Two spray guns sit on a round bar outside a booth's wall and spray in through a window. A bracket at each end holds the bar.

Measured from the wall's outer face and the top of a shelf that is welded to it:
- The shelf reaches 265 mm out; the bracket may not stand out further.
- The bar is 16 mm in diameter, with an M8 thread in each end. Its axis lies 70 mm above the shelf.
- The nozzles are 100 mm ahead of the bar's axis. The pallet's face is 290 mm inside the wall.
- Nozzle to pallet is normally 300 mm, and must be adjustable from 290 to 420 mm with a spanner.
- Someone may pull down on the hoses with 200 N at one bracket.
- 96 are needed a year.

A nozzle 300 mm from the pallet puts the bar's axis 110 mm from the wall. The asked range runs from 100 to 230 mm. A 9 mm slot whose end positions are 95 and 240 mm covers it, and an M8 bolt clamps the bar at any point between.

The bracket is a flat S235 plate, 5 mm thick, laser-cut and welded on edge to wall and shelf, then painted. The arm is 50 mm high and 265 mm long, as deep as the shelf. At the wall it widens to 95 mm, with a 35 mm foot down to the shelf, so the weld is longest where the moment is greatest. Beyond the foot, the open space below the arm leaves the shelf easy to wipe.

A 200 N pull at the slot's outer end gives 29 N m at its inner end. With the bending of each strip beside the slot, that makes about 25 MPa.

The model, in CadQuery:

```python
"""Gun bracket. Y runs outward from the wall's outer face; Z is the height above the floor, and the shelf's top lies at 865."""

import cadquery as cq

GUN_Z = 935
GUN_BAR_OUT = 110
GUN_REACH = 265
SHELF_Z = 865

low, high = GUN_Z - 25, GUN_Z + 25
u0, u1 = GUN_BAR_OUT - 15, GUN_REACH - 25

result = (
    cq.Workplane("YZ")
    .polyline([(0, SHELF_Z), (35, SHELF_Z), (35, low), (GUN_REACH, low), (GUN_REACH, high), (0, high)])
    .close()
    .moveTo((u0 + u1) / 2, GUN_Z)
    .slot2D(u1 - u0 + 9, 9)
    .extrude(5 / 2, both=True)
    .edges("|X and >Y")
    .fillet(10)
    .edges(cq.selectors.NearestToPointSelector((0, 35, low)))
    .fillet(8)
)
```
